Background: a painter clamps a lid on a can by turning two of these by hand, in gloves. Each drives a stem below it through 110° and rises 1.9 mm with it.

Heights in mm from the lid's underside, on the stem's axis:

- The stem's top ends at 42.5. From 38 up it is a 5.7 mm core with two opposite ribs, about 30° wide at their outer edge, out to 9.3 mm across. It takes a 2.9 mm tapping screw with a 5.5 mm head. Seen from above with the lock open, one rib stands 60° counterclockwise from straight outward, away from the gate; locking turns the stem counterclockwise.
- A coil spring, 13.4 mm outside and 10.4 inside, pushes up at height 38 with 53 N.
- The lid's boss below is 17 mm across and ends at 29. Paint splashes should stay off the spring.
- Turning torque: about 0.45 Nm.
- Room: 13.4 mm from the axis on the side of the pouring gate, 29 mm outward; top at most 48 before the rise.
- The painter should see which way it is set.
- 400,000 a year.

At 0.45 Nm a plain round knob of 12 mm radius needs 37 N at its rim. I add a wing on one side that reaches 22.5 mm. A push square to its flank acts at most 16 mm from the axis, which brings that down to 28 N, and the wing shows the setting. The round part is 24.4 mm across, leaving 1.2 mm to the gate.

It is a die-cast zinc shell, hollow from below, with walls of about 1.2 mm to save mass. The die parts under the wing, and the crown narrows upward, so it draws freely.

The skirt comes down to 25 mm, 4 mm over the boss's top. After the 1.9 mm rise it still overlaps by 2.1 mm, so the spring stays covered. The spring pushes on a flat at 38 mm. Above this, the socket follows the stem's core and ribs with about 0.1 mm of play, so the torque goes through the ribs and the screw only holds the knob down. The screw's head is sunk in the crown.

CAD program (FreeCAD, mm):

```python
"""Lock knob. Its wing points along x."""

import FreeCAD as App
import Part
from FreeCAD import Vector
from math import acos, cos, degrees, radians, sin, sqrt, tan

DRAFT = 1
LOCK_TURN = 110
LOCK_RISE = 1.9
RAMP_Z = 16.5
LUG_SPAN = 34
STEM_D = 10.3
CORE_D = 6.2
STEM_TOP = 42.5
STEM_DRAFT = 0.6
FOOT_AIM = 150
FOOT_TOP = -7
KNOB_D, KNOB_Z, COLLAR_H = 24.4, 25, 3
WING, WING_TIP, WING_AIM = 17.5, 10, 267
KNOB_CROWN = [(28, 1), (33, 0.97), (37.5, 0.885), (41.5, 0.73), (44.5, 0.53), (46.4, 0.32)]  # z, scale
SOCKET_Z, SCREW_Z, SHELL = 38, 43.9, 1.2
LOCK_SPRING = dict(wire=1.5, outer=13.4, active_coils=6, free_length=30)  # 40 N on the can's rim, after the rise and friction
SCREW_D = 2.9
RECESS = (LOCK_TURN + LUG_SPAN) / 2  # half the angle of the stem's recess


def polar(r, angle):
    return r * cos(radians(angle)), r * sin(radians(angle))


def cone(d, z0, z1, draft=DRAFT):
    """A round of diameter d at z0 that narrows toward z1."""
    way = 1 if z1 > z0 else -1
    height = abs(z1 - z0)
    return Part.makeCone(
        d / 2, d / 2 - height * tan(radians(draft)), height, Vector(0, 0, z0), Vector(0, 0, way)
    )


def sector(z, play, grow):
    """The recess's outline at z, with sharp corners and every side moved out by grow."""
    apex = play - grow / sin(radians(RECESS))

    def side_end(center, r):
        """Where the side from the apex meets a circle centred on x."""
        shift = apex - center
        across, along = shift * sin(radians(RECESS)), shift * cos(radians(RECESS))
        x, y = polar(sqrt(r**2 - across**2) - along, RECESS)
        return apex + x, y

    core_r, outer_r = CORE_D / 2 + play - grow, STEM_D + grow
    (x0, y0), (x1, y1) = side_end(0, core_r), side_end(play, outer_r)
    a, b = Vector(x0, -y0, z), Vector(x1, -y1, z)
    c, d = Vector(x1, y1, z), Vector(x0, y0, z)
    return Part.Wire([
        Part.makeLine(a, b),
        Part.Arc(b, Vector(play + outer_r, 0, z), c).toShape(),
        Part.makeLine(c, d),
        Part.Arc(d, Vector(core_r, 0, z), a).toShape(),
    ])


def teardrop(z, d, tip_d, length):
    """Two circles, one at the origin and one along x, and their tangents."""
    angle = degrees(acos((d - tip_d) / 2 / length))
    (x0, y0), (x1, y1) = polar(d / 2, angle), polar(tip_d / 2, angle)
    a, b = Vector(x0, y0, z), Vector(x0, -y0, z)
    c, e = Vector(length + x1, -y1, z), Vector(length + x1, y1, z)
    return Part.Wire([
        Part.Arc(a, Vector(-d / 2, 0, z), b).toShape(),
        Part.makeLine(b, c),
        Part.Arc(c, Vector(length + tip_d / 2, 0, z), e).toShape(),
        Part.makeLine(e, a),
    ])


def loft(sections, ruled=False):
    return Part.makeLoft(sections, True, ruled, False, 8)


def recess(play=0):
    """One of the two opposite recesses in a lock stem, open upward; the ribs that they leave guide the stem and key the knob."""
    z0, z1 = RAMP_Z - LOCK_RISE, STEM_TOP + 1
    grow = (z1 - z0) * tan(radians(STEM_DRAFT))
    return loft([sector(z0, play, 0), sector(z1, play, grow)], True)


socket = cone(STEM_D + 0.2 - 2 * (SOCKET_Z - FOOT_TOP) * tan(radians(STEM_DRAFT)), SOCKET_Z, STEM_TOP, STEM_DRAFT)
for turn in (0, 180):
    socket = socket.cut(recess(0.12).rotated(Vector(0, 0, 0), Vector(0, 0, 1), FOOT_AIM + 90 - WING_AIM + turn))

# over the boss and spring, and under the wing
sections = []
for z, size in KNOB_CROWN[:4]:
    wall = 2 * SHELL / size
    sections.append(teardrop(z, KNOB_D * size - wall, WING_TIP * size - wall, WING * size))
collar = cone(KNOB_D - 0.2, KNOB_Z + COLLAR_H, SCREW_Z, -DRAFT).cut(
    cone(KNOB_D - 2 * SHELL - 0.2, KNOB_Z + COLLAR_H, SCREW_Z, 2 * DRAFT)
)
collar = collar.rotated(Vector(0, 0, 0), Vector(0, 0, 1), 180)  # keeps the seams out of the wing
boss_x, boss_h = LOCK_SPRING["outer"] / 2, 5
boss = Part.Face(Part.makePolygon([
    Vector(-KNOB_D / 2, -KNOB_D / 2, SOCKET_Z),
    Vector(boss_x, -KNOB_D / 2, SOCKET_Z),
    Vector(boss_x + boss_h * tan(radians(5 * DRAFT)), -KNOB_D / 2, SOCKET_Z + boss_h),
    Vector(-KNOB_D / 2, -KNOB_D / 2, SOCKET_Z + boss_h),
    Vector(-KNOB_D / 2, -KNOB_D / 2, SOCKET_Z),
])).extrude(Vector(0, KNOB_D, 0))
hollow = (
    loft(sections)
    .cut(collar)
    .cut(boss)
    .fuse(cone(KNOB_D - 2 * SHELL + 0.3, KNOB_Z, KNOB_Z + COLLAR_H, 2 * DRAFT))
)

crown = loft([teardrop(z, KNOB_D * size, WING_TIP * size, WING * size) for z, size in KNOB_CROWN])
result = (
    crown
    .fuse(cone(KNOB_D - 0.2, KNOB_Z + COLLAR_H, KNOB_Z, 2 * DRAFT))
    .cut(hollow)
    .cut(socket)
    .cut(cone(6.2, KNOB_CROWN[-1][0], SCREW_Z, 4 * DRAFT))  # the screw's seat
    .cut(cone(SCREW_D + 0.6, SCREW_Z, STEM_TOP, 3 * DRAFT))
)
Part.show(result)
```
